We need a piece that carries a plastic track sprocket on a gear motor's shaft and turns it, both ways, at up to 0.25 N m when stalled. The sprocket also loads it sideways with up to 29 N, 27.5 mm from the datum, and skids pull it along the shaft with up to 16 N.

The datum is the gearbox's mounting face, measured outward along the shaft. A fixed bush ends at 2.5 mm and mustn't be touched. The shaft is 4 mm, 3.5 mm over its flat, and ends at 13.5 mm with a 0.6 mm chamfer; the flat is the last 9 mm.

The ABS sprocket has a hexagon socket, 12.1 mm across flats, from 23 to 30.5 mm. A 6.1 mm hole, chamfered 0.4 mm at the socket's floor, goes on from there to 34 mm. An M3 × 8 screw with a 9 mm washer, 0.8 mm thick, closes it from outside. The sprocket's position along the shaft has to come right without measuring. Screw heads nearby leave a radius of 8 mm. 6,000 a year, dry indoor use.

A torque of 0.25 N m at the shaft's 2 mm radius is 125 N, too concentrated for a plastic bore, so metal takes it and passes it on over a wide hexagon. Turning from 12 mm hexagon bar of aluminium 6061-T6 gives the driving flats for nothing; the inner 17 mm is turned down to 11.5 mm.

The bore is 10 mm deep with a flat floor. Pushed home on the shaft's end, the coupling starts at 3.5 mm, 1 mm clear of the bush, and its shoulder meets the socket's floor at 30.5 mm. An M3 set screw, 5 mm from the inner end, locks on the flat and holds against the pull along the shaft.

A 6 mm pilot, 3.5 mm long, passes through the sprocket's floor and ends level with it. The screw therefore pulls its washer onto metal, and the ABS can't creep and slacken it. The end is tapped M3 for 8.5 mm; the screw uses 7.2 mm.

CAD program (build123d, mm):

```python
"""Coupling. z = 0 at the end that takes the motor's shaft; the set screw comes from +Y."""

import math
from build123d import *

DECK_W = 140
M3 = 3
PLATE_IN = DECK_W / 2
TRACK_OUT = 119.5
WALL = 1.5
LEAD = 0.3
RECESS_FLOOR, RECESS_FLOOR_T = -15.5, 2
PLUG_END = RECESS_FLOOR - RECESS_FLOOR_T
COUPLING_AF, COUPLING_D, COUPLING_L, COUPLING_HEX_L = 12, 11.5, 27, 10  # up to its shoulder
COUPLING_END = PLUG_END - WALL
PILOT_D, PILOT_L = 6, RECESS_FLOOR - COUPLING_END  # through the sprocket's floor, so that the screw draws its washer onto metal
COUPLING_THREAD_L, COUPLING_TAP_HOLE_L, SET_SCREW_AT, CHAMFER = 8.5, 10.5, 5, 0.5
BORE_DRILL, REAM_SHORT, M3_TAP_DRILL, NOSE_R = 3.8, 0.5, 2.5, 0.4
SHAFT_D = 4
SHAFT_L = 13.5
COUPLING_BORE_L = PLATE_IN + SHAFT_L - (TRACK_OUT + COUPLING_END - COUPLING_L)


def drill_point(d):
    return d / 2 / math.tan(math.radians(59))


def section(*corners):
    """Half section of a round piece from its corners (r, z), or (r, z, fillet radius)."""
    with BuildSketch(Plane.XZ) as half:
        with BuildLine():
            Polyline([c[:2] for c in corners], close=True)
        make_face()
        for r, z, radius in (c for c in corners if len(c) == 3):
            fillet(half.vertices().sort_by_distance((r, z, 0))[0], radius)
    return half.sketch


top = COUPLING_L + PILOT_L
with BuildPart() as coupling:
    with BuildSketch():
        RegularPolygon(COUPLING_AF / 2, 6, major_radius=False)
    extrude(amount=top)
    r, pilot, corner, step = COUPLING_D / 2, PILOT_D / 2, COUPLING_AF / math.sqrt(3) + 0.1, COUPLING_L - COUPLING_HEX_L
    revolve(section((0, 0), (r - CHAMFER, 0), (r, CHAMFER), (r, step), (corner, step + corner - r), (corner, COUPLING_L - corner + r), (r, COUPLING_L),
                    (pilot, COUPLING_L, NOSE_R), (pilot, top - LEAD), (pilot - LEAD, top), (0, top)), Axis.Z, mode=Mode.INTERSECT)
    bore, drill, core, reamed = SHAFT_D / 2, BORE_DRILL / 2, M3_TAP_DRILL / 2, COUPLING_BORE_L - REAM_SHORT
    revolve(section((0, 0), (bore + LEAD, 0), (bore, LEAD), (bore, reamed), (drill, reamed), (drill, COUPLING_BORE_L), (0, COUPLING_BORE_L)), Axis.Z, mode=Mode.SUBTRACT)
    thread, hole = top - COUPLING_THREAD_L, top - COUPLING_TAP_HOLE_L
    revolve(section((0, top), (M3 / 2, top), (M3 / 2, thread), (core, thread), (core, hole), (0, hole - drill_point(M3_TAP_DRILL))), Axis.Z, mode=Mode.SUBTRACT)
    with Locations(Plane((0, r, SET_SCREW_AT), z_dir=(0, 1, 0))):
        Hole(M3 / 2, r)

result = coupling.part
```
